This is the lower deck of a 50 kg drone, 100 a year. Datum: centre, y to the tail.

Four arm roots sit on top along the diagonals. Measured along and across each diagonal: M5 at (162 and 206, ±44), 8 mm dowels fixed in the root at (184, ±44). Full lift pulls each root outward with 8 kN, through the dowels. Leg sockets below: four M5 on a 46 mm circle at radius 190.9, two of them on the diagonal.

M4: (±40, ±185), (±143, ±40), (±66, ±100), (0, ±22), (±163.2, 0), (0, ±231.2). Battery sockets, 24 x 44 mm, at (±22, 129), with M3 27 mm fore and aft. Cable grommet, 20 mm hole, (0, -108). Aerials, M8, (-162, -58) and (-60, 215). Stop button, 19 mm, (0, 205).

A canopy surrounds it; inner corners, one quarter: (80, 244), (195, 129), (195, 108), (176, 82). Rain must drain past. Keep it light.

The pull of the arms sets the thickness. Two dowels share 8 kN, so each bears 4,000 / (8 x 2) = 250 MPa on a 2 mm plate. 7075-T6 carries that; a soft sheet alloy would need to be thicker and heavier.

I cut the plate on the laser and ream only the dowel holes, in a jig, to 8.1 mm. The 0.1 mm of slip lets each root's two fixed dowels drop into the anodised plate. Outboard of each dowel's hole there are 15 mm of plate before the next screw hole, so tearing out is no concern.

The outline follows the inside of the canopy with a gap of 2 mm all round, which is the rain's way out, and its corners are rounded to 6 mm. Screw holes have normal clearance: 5.5 for M5, 4.5 for M4 and 3.4 for M3. The battery sockets' openings are 0.6 mm over the socket. Everything is flat, so there is no bending and no tool to pay for.

The model, in CadQuery:

```python
"""Bottom plate."""

import math
import cadquery as cq

ARM_ANGLES = (-45, 45, 135, 225)
ARM_Z = 754  # axis of the level arm
CLEAR = {3: 3.4, 4: 4.5, 5: 5.5, 6: 6.6, 8: 9}
RIM_Z = 726
CANOPY_WALL = 1.6
CANOPY_DRAFT = 3
CREASE_Z = 57
CANOPY_PLAN = [(79, 243), (194, 128), (194, 108), (175, 82)]  # one quarter, at the crease; the tail mirrors the nose
BRACKET_SCREW = 13
PLATE_T = 2
PLATE_GAP = 2
SPACER_AT = [(40, 185), (143, 40)]
GROMMET_Y = -108
GROMMET_HOLE = 20
BELLY_AT = (66, 100)
ROOT_H = 50
ROOT_BOLT_Y = 44
ROOT_SCREWS = [(x, y) for x in (162, 206) for y in (-ROOT_BOLT_Y, ROOT_BOLT_Y)]
ROOT_DOWELS, ROOT_DOWEL, DOWEL_SLIP = [(184, y) for y in (-ROOT_BOLT_Y, ROOT_BOLT_Y)], (8, 60), 0.1
LEG_Y = 135
SOCKET_CIRCLE = 46
LEAD_X = 22
PLUG_Y = 129
BUS_POST_Y = 22
PACK_SOCKET = (24, 44)
PACK_SOCKET_SCREW = 27
AERIAL_AT = [(-162, -58), (-60, 215)]
AERIAL_STUD = (8, 9)
STOP_AT = (0, 205)
STOP_D = 19
DECK_Z = ARM_Z - ROOT_H / 2  # top of the bottom plate
KEEL_PLATE_Z = DECK_Z - PLATE_T
SOCKET_R = LEG_Y * math.sqrt(2)
SOCKET_SCREWS = [(SOCKET_R + x * SOCKET_CIRCLE / 2, y * SOCKET_CIRCLE / 2) for x, y in ((1, 0), (0, 1), (-1, 0), (0, -1))]


def four(x, y):
    return [(sx * x, sy * y) for sx in (-1, 1) for sy in (-1, 1)]


def turned(point, degrees):
    c, s = math.cos(math.radians(degrees)), math.sin(math.radians(degrees))
    return point[0] * c - point[1] * s, point[0] * s + point[1] * c


def on_arms(points):
    """Points of one arm, repeated for all four."""
    return [turned(point, angle) for angle in ARM_ANGLES for point in points]


def whole(quarter):
    """A closed outline from its quarter, which runs from the y axis to the x axis."""
    half = quarter + [(x, -y) for x, y in reversed(quarter)]
    return half + [(-x, -y) for x, y in half]


def skirt_offset(z, inset):
    """From the crease outline to the skirt's at a height over the rim, set in from its outside."""
    draft = math.radians(CANOPY_DRAFT)
    return (CREASE_Z - z) * math.tan(draft) - inset / math.cos(draft)


def bracket_screws():
    """On the inside of the skirt, at nose, tail and both sides."""
    room = skirt_offset(DECK_Z - RIM_Z, CANOPY_WALL)
    reaches = 2 * (CANOPY_PLAN[-1][0], CANOPY_PLAN[0][1])
    return [turned((BRACKET_SCREW - reach - room, 0), angle) for angle, reach in zip((0, 90, 180, 270), reaches)]


def outer_spacers():
    return [point for x, y in SPACER_AT for point in four(x, y)]


def spacer_points():
    return outer_spacers() + four(*BELLY_AT)


def pack_socket_screws():
    return [(x, PLUG_Y + y) for x, y in four(LEAD_X, PACK_SOCKET_SCREW)]


plate = (
    cq.Workplane("XY")
    .polyline(whole(CANOPY_PLAN))
    .close()
    .offset2D(skirt_offset(KEEL_PLATE_Z - RIM_Z, CANOPY_WALL + PLATE_GAP), "intersection")
    .extrude(PLATE_T)
    .edges("|Z")
    .fillet(6)
)

for points, diameter in (
    (on_arms(ROOT_SCREWS + SOCKET_SCREWS), CLEAR[5]),
    (spacer_points() + [(0, BUS_POST_Y), (0, -BUS_POST_Y)] + bracket_screws(), CLEAR[4]),
    (pack_socket_screws(), CLEAR[3]),
    ([(0, GROMMET_Y)], GROMMET_HOLE),
    (AERIAL_AT, AERIAL_STUD[0] + 0.2),
    ([STOP_AT], STOP_D + 0.2),
    (on_arms(ROOT_DOWELS), ROOT_DOWEL[0] + DOWEL_SLIP),
):
    plate = plate.pushPoints(points).circle(diameter / 2).cutBlind(PLATE_T)

pack_socket = cq.Sketch().rect(PACK_SOCKET[0] + 0.6, PACK_SOCKET[1] + 0.6).vertices().fillet(2).reset()

result = plate.pushPoints([(-LEAD_X, PLUG_Y), (LEAD_X, PLUG_Y)]).placeSketch(pack_socket).cutBlind(PLATE_T)
```
